The rotating top of a drone motor joins three things: a magnet ring, a shaft and a propeller hub. With heights from the arm's axis, the ring is 146 mm outside and 142 mm inside, with its top at 116 mm. The shaft has an 18.04 mm seat up to 125 mm and a 22 mm head above that. The hub sits on the top face at 125 mm, centred on that head, with four M5 screws at ±13 and ±10 mm. Fixed parts below reach 111.5 mm. It turns at up to 2,900 rpm, passes 24 N m from ring to hub, and is lifted by 540 N; the windings beneath need cooling air. Yearly need: 20,000.

Torque comes in at the rim and leaves at the middle, so the bell is a shallow dish with a 3 mm top and six ribs underneath. A380 die casting gives the ribs, bosses and 36 rim vents in one shot.

The four hub screws sit 16.4 mm from the axis: 24 N m puts 24/0.0164/4 = 366 N on each. They get bosses 12 mm deep. The same depth gives the shaft a long seat, 18.00 mm against its 18.04, pressed. Lift does not rely on that press, because the bell pushes up against the shaft's head.

The bosses end at 113 mm, 1.5 mm above the highest fixed part. A turned register 4 mm long enters the magnet ring with 0.03 mm a side and centres it for bonding. Shaft seat and register are cut in one chucking, so ring and shaft run true to each other. The vents are slots of 3.2 × 7.6 mm and let warm air out above the windings.

The part in CadQuery (millimetres):

```python
"""Motor bell."""

import math
import cadquery as cq

MOTOR_D = 146
MOTOR_TOP = 125
BELL_Z = 116
SHAFT_SEAT = 18
VENTS = 36
HUB_SCREW = [(x, y) for x in (-13, 13) for y in (-10, 10)]
HUB_THREAD = 5


def tan(degrees):
    return math.tan(math.radians(degrees))


def turned(profile):
    """A profile of (r, z) corners revolved about z."""
    return cq.Workplane("XZ").polyline(profile).close().revolve(360, (0, 0, 0), (0, 1, 0))


def level(z):
    return cq.Workplane("XY", origin=(0, 0, z))


REGISTER_D, BELL_HUB_Z = MOTOR_D - 4, MOTOR_TOP - 12


def bell_room():
    rim = MOTOR_D / 2
    room = turned([(0, BELL_Z - 6), (rim - 4.4, BELL_Z - 6), (rim - 4.8, BELL_Z + 2), (rim - 8.5, MOTOR_TOP - 3), (0, MOTOR_TOP - 3)])
    return room.edges("%CIRCLE").edges(">Z").fillet(2)


rim, register = MOTOR_D / 2, REGISTER_D / 2 - 0.03

bell = turned([
    (0, BELL_Z - 4),
    (register, BELL_Z - 4),
    (register, BELL_Z),
    (rim, BELL_Z),
    (rim - 0.1, BELL_Z + 2.5),
    (rim - 6, MOTOR_TOP),
    (0, MOTOR_TOP),
])
bell = bell.edges("%CIRCLE").edges(">Z").fillet(2).cut(bell_room())

# hub, screw bosses and ribs under the top
hub = level(MOTOR_TOP - 2).circle(27 / 2).extrude(BELL_HUB_Z - (MOTOR_TOP - 2), taper=2)
bosses = level(MOTOR_TOP - 2).pushPoints(HUB_SCREW).circle(10.5 / 2).extrude(BELL_HUB_Z - (MOTOR_TOP - 2), taper=2)
ribs = level(MOTOR_TOP - 2).polarArray(39, 5, 360, 6).rect(54, 2.6).extrude(-6, taper=2)
bell = bell.union(hub).union(bosses).union(ribs)

# vents around the rim, 3.2 x 7.6 at the floor and widening upward
vent_h = MOTOR_TOP + 1 - (BELL_Z + 1.5)
flare = vent_h * tan(3)
mouth = cq.Sketch().rect(3.2 + 2 * flare, 7.6 + 2 * flare).vertices().fillet(0.8 + flare).reset()
vent = (
    level(MOTOR_TOP + 1)
    .pushPoints([(rim - 5.4, 0)])
    .placeSketch(mouth)
    .extrude(-vent_h, taper=3)
)
for k in range(VENTS):
    bell = bell.cut(vent.rotate((0, 0, 0), (0, 0, 1), k * 360 / VENTS))

# shallow recesses in the top
recess = cq.Sketch().rect(34, 5).vertices().fillet(2).reset()
recesses = level(MOTOR_TOP + 1).pushPoints([(-45, 0), (45, 0)]).placeSketch(recess).extrude(-1.8, taper=10)
bell = bell.cut(recesses)

# shaft seat and screw holes, through the hub
bell = bell.cut(level(BELL_HUB_Z - 1).circle(SHAFT_SEAT / 2).extrude(MOTOR_TOP - BELL_HUB_Z + 2))
bell = bell.cut(level(BELL_HUB_Z - 1).pushPoints(HUB_SCREW).circle(HUB_THREAD / 2).extrude(MOTOR_TOP - BELL_HUB_Z + 2))

result = bell
```
